Each end of a robot's carriage needs a closing piece. It stiffens the free edge of the deck between two rails 830 mm apart, and hides the foot of the robot's base from the side.

Measure heights from the deck's finished top. The deck's end edge is 980 mm wide and reaches from -30 to +5 mm there, since a strip beside the joint stays unmachined. The base's foot is 32 mm thick and stands on the deck.

At the end of travel the carriage runs over buffers and up to their mounts, which reach up to -69 mm. A cable shelf on one side starts 515 mm from the carriage's middle.

Indoor use, painted, 300 pieces a year.

A flat plate on edge does both jobs. It is 1,000 mm long, 102 mm high and 20 mm thick, laser-cut from S235 and welded to the end of the deck.

The top stands 35 mm above the deck, 3 mm more than the foot it hides. The lower edge is at -67 mm, which uses nearly all the height above the buffers' mounts: the gap is only 2 mm, so the plate must be welded on at the right height.

Height is what stiffens the edge. On its own the plate has 20 x 102³ / 12 = 1.77 million mm⁴. A 20 mm strip of the 30 mm deck has 45,000 mm⁴, about one fortieth.

The plate runs 10 mm past the deck on each side and stays 15 mm clear of the cable shelf. It has no holes and no machined faces.

The model, in FreeCAD:

```python
"""Apron, laid flat: its height runs along y, and y = 0 is 16 mm below the deck's finished top. The face at z = 0 goes against the deck."""

import FreeCAD as App
import Part
from FreeCAD import Vector

APRON = (1000, 102, 20)


def flat(size):
    length, width, thickness = size
    return Part.makeBox(length, width, thickness, Vector(-length / 2, -width / 2, 0))


result = flat(APRON)
Part.show(result)
```
